Each wheel of a sewer robot turns on two sealed 6001 bearings, 12 x 28 x 8 mm, on a fixed 12 mm axle. Their outer rings rest on either side of a hub shoulder 11 mm wide with a 24 mm bore, and the axle's nut clamps the inner rings, about 17 mm across at their faces, with up to 5 kN; something must carry that clamp force from one inner ring to the other without touching the seals or the hub. Eighty are needed a year, for wet and dirty pipes.

Without a part between the inner rings, the nut would push them together and load the balls sideways. The spacer is therefore a ring of the same 11 mm length as the hub's shoulder.

Its outside is 16 mm, inside the 17 mm of the inner rings, so it touches neither seal nor outer ring and stays 4 mm clear of the hub. The 12.2 mm bore slides freely over the axle. After 0.3 mm chamfers the end faces keep about 58 mm², so 5 kN presses on them with 87 MPa, which 303 stainless carries.

It is turned and bored in one chucking, then parted off and faced. Facing matters most, since length and parallel ends decide how the bearings run.

The model, in build123d:

```python
"""Bearing spacer."""

import math
from build123d import *

WHEEL_BEARINGS = (2, 21)  # from the hub's inner face


def outline(*corners):
    """A face from its corners. A third number rounds the corner, or chamfers it if negative."""
    points, ends = [Vector(*c[:2]) for c in corners], []
    for k, corner in enumerate(corners):
        size = corner[2] if len(corner) > 2 else 0
        p = points[k]
        a, b = (points[k - 1] - p).normalized(), (points[(k + 1) % len(points)] - p).normalized()
        half = math.radians(a.get_angle(b)) / 2
        back = size / math.tan(half) if size > 0 else -size
        ends.append((p + a * back, p + (a + b).normalized() * (size / math.sin(half) - size) if size > 0 else None, p + b * back))
    edges = []
    for (start, middle, end), following in zip(ends, ends[1:] + ends[:1]):
        if (end - start).length > 1e-6:
            edges.append(Edge.make_three_point_arc(start, middle, end) if middle else Edge.make_line(start, end))
        if (following[0] - end).length > 1e-6:
            edges.append(Edge.make_line(end, following[0]))
    face = Face(Wire(edges))
    return face if face.normal_at().Z > 0 else -face


def turned(*corners, axis=Axis.Z):
    """Half the section of a round piece, from (diameter, position) corners. A third number is a chamfer, or a radius if negative."""
    face = outline(*[(c[0] / 2, c[1], -c[2] if len(c) > 2 else 0) for c in corners])
    return face if axis == Axis.Y else Plane.XZ * face


def ring_section(bore, outside, length, edge=0.4):
    return turned((bore, 0, edge), (outside, 0, edge), (outside, length, edge), (bore, length, edge))


with BuildPart() as part:
    revolve(ring_section(12.2, 16, WHEEL_BEARINGS[1] - WHEEL_BEARINGS[0] - 8, 0.3), Axis.Z)

result = part.part
```
